- Task: knock rust scale and grit off a magnetic wheel before it is carried round.
- Wheel: 71 mm across, 25 mm wide, strongly magnetic; some wheels have a soft tread 1 mm thick. Nothing as thick as that tread may pass.
- Mounting face: a beam's flat underside, 40 mm above the wheel's axis, ending 31 mm ahead of it.
- Threads: two M2.5, 28 mm ahead of the axis, 16.5 mm apart across the wheel.
- Always wet and dirty.
- 240 a year.

A flat plate with one bent blade does the job, so it is laser-cut from 1.5 mm sheet and bent once. The sheet is 304 stainless: it does not rust, and the wheel hardly attracts it.

The blade is 26 mm wide, to cover the 25 mm rim. It turns down by 70° with a 7 mm leg, and its edge stands 0.4 mm off the wheel, well under the 1 mm that must be stopped.

Bending scatter is of the same order as that gap. The two screw holes are therefore slots with 1 mm of travel, and the fitter sets the gap on the wheel itself. As drawn, the screws stand at the slots' front ends: the blade can be moved away from the wheel, to a gap of 0.9 mm, but hardly closer. One that comes out 0.4 mm short keeps a gap of about 0.8 mm, which still stops 1 mm. The plate is 31 mm wide at the screws and ends short of the bend, so the bend line runs across the blade's width only.

The model, in CadQuery:

```python
"""Scraper. z = 0 is the beam's underside, x = 0 the front edge; the blade is bent down toward the tread."""

import math

import cadquery as cq

CLEAR = {2: 2.2, 2.5: 2.9, 3: 3.4, 4: 4.5, 5: 5.5}
SCRAPER_W, BLADE_W, SCRAPER_T, SCRAPER_FRONT = 31, 26, 1.5, 31
SCRAPER_FLAT, SCRAPER_LEG, SCRAPER_BEND, SCRAPER_R = 8.5, 7, 70, 1.5  # the blade stands 0.4 off the wheel, so that no grit as thick as the tread passes
SCRAPER_SCREW_X, SCRAPER_SCREW_Y, SCRAPER_SLOT = 28, (35, 51.5), 1  # slots set that gap


def bend(r, angle, leg=0):
    """A point (x, z) at radius r of the bend, after a turn by angle and a straight leg."""
    a = math.radians(angle)
    return (
        -SCRAPER_FLAT - r * math.sin(a) - leg * math.cos(a),
        -SCRAPER_R - SCRAPER_T + r * math.cos(a) - leg * math.sin(a),
    )


SCRAPER_PLATE = 1 - SCRAPER_FLAT  # the plate is wider than the blade, and ends short of the bend
SCRAPER_HOLES = [(SCRAPER_SCREW_X - SCRAPER_FRONT, s * (SCRAPER_SCREW_Y[1] - SCRAPER_SCREW_Y[0]) / 2) for s in (-1, 1)]

outer, inner = SCRAPER_R + SCRAPER_T, SCRAPER_R

blade = (
    cq.Workplane("XZ")
    .moveTo(0, 0)
    .lineTo(-SCRAPER_FLAT, 0)
    .threePointArc(bend(outer, SCRAPER_BEND / 2), bend(outer, SCRAPER_BEND))
    .lineTo(*bend(outer, SCRAPER_BEND, SCRAPER_LEG))
    .lineTo(*bend(inner, SCRAPER_BEND, SCRAPER_LEG))
    .lineTo(*bend(inner, SCRAPER_BEND))
    .threePointArc(bend(inner, SCRAPER_BEND / 2), (-SCRAPER_FLAT, -SCRAPER_T))
    .lineTo(0, -SCRAPER_T)
    .close()
    .extrude(BLADE_W / 2, both=True)
)

plate = cq.Workplane("XY", origin=(SCRAPER_PLATE, 0, -SCRAPER_T)).box(
    -SCRAPER_PLATE, SCRAPER_W, SCRAPER_T, centered=(False, True, False)
)

slots = (
    cq.Workplane("XY")
    .pushPoints([(x - SCRAPER_SLOT / 2, y) for x, y in SCRAPER_HOLES])
    .slot2D(SCRAPER_SLOT + CLEAR[2.5], CLEAR[2.5])
    .extrude(-SCRAPER_T)
)

result = blade.union(plate).cut(slots)
```
